- Bolts a gantry's bridge to the frame at its end, so that the two can be built apart. Four a year.
- The frame's upright is a 50 mm square aluminium tube. The bridge's stile is an aluminium channel, 4 mm thick, that stops 13 mm short of it. Their outer faces are flush.
- Datum: the upright's near face. The stile has holes for M10 bolts at 48 and 153 mm, 26 mm above its lower edge.
- Free height on the stile: the lowest 50 mm, with a cover sheet above.
- Load on each joint: 2.1 kN of push along the bridge and 0.9 kN up or down.
- Two of the four joints also take an M6 earth screw, reached from outside.

Because both faces are flush, a flat plate bridges the gap without a step. It is welded to the upright, which it overlaps by 45 mm, and bolted to the stile. The plate is laser-cut from 6061-T6, like the tube it is welded to.

The free band allows 50 mm of height; the plate takes 46 mm, centred on the bolts. The vertical load can act at the far bolt, 153 mm from the upright: 900 × 153 / (10 × 46² / 6) = 39 MPa at the weld. With 10 mm of thickness this stays well below the softened metal's strength. The push adds 2,100 / 460 = 5 MPa. It also bends the plate sideways, as the plate's middle lies 7 mm outside that of the stile's web: 2,100 × 7 / (46 × 10² / 6) = 19 MPa. Together that is 63 MPa, while 6061-T6 yields at about 115 MPa beside a weld.

The 11 mm holes leave the bolts some room when the frame is set square. Between them is an M6 thread for the earth screw, which has the full 10 mm to hold in. All four plates have it, so they are interchangeable.

The model, in FreeCAD:

```python
"""Beam lug. x counts from the bridge's middle: the upright's near face is at x = 2983. y = 0 is the bolts' line."""

import FreeCAD as App
import Part
from FreeCAD import Vector

CLEAR = {3: 3.4, 4: 4.5, 5: 5.5, 6: 6.6, 8: 9, 10: 11, 12: 14}
JOINT_FROM = 2800
JOINT_TO = 3028
JOINT_H = 46
JOINT_T = 10
JOINT_BOLTS = (2830, 2935)
LUG_EARTH = 2882


def punch(shape, d, spots):
    """Round holes through the plate."""
    return shape.cut([Part.makeCylinder(d / 2, JOINT_T + 2, Vector(x, y, -1)) for x, y in spots])


def make_beam_lug():
    lug = Part.makeBox(JOINT_TO - JOINT_FROM, JOINT_H, JOINT_T, Vector(JOINT_FROM, -JOINT_H / 2, 0))
    corners = [e for e in lug.Edges if e.BoundBox.ZLength > JOINT_T / 2]
    lug = lug.makeFillet(8, corners)
    lug = punch(lug, CLEAR[10], [(x, 0) for x in JOINT_BOLTS])
    lug = punch(lug, 6, [(LUG_EARTH, 0)])
    return lug


result = make_beam_lug()
Part.show(result)
```
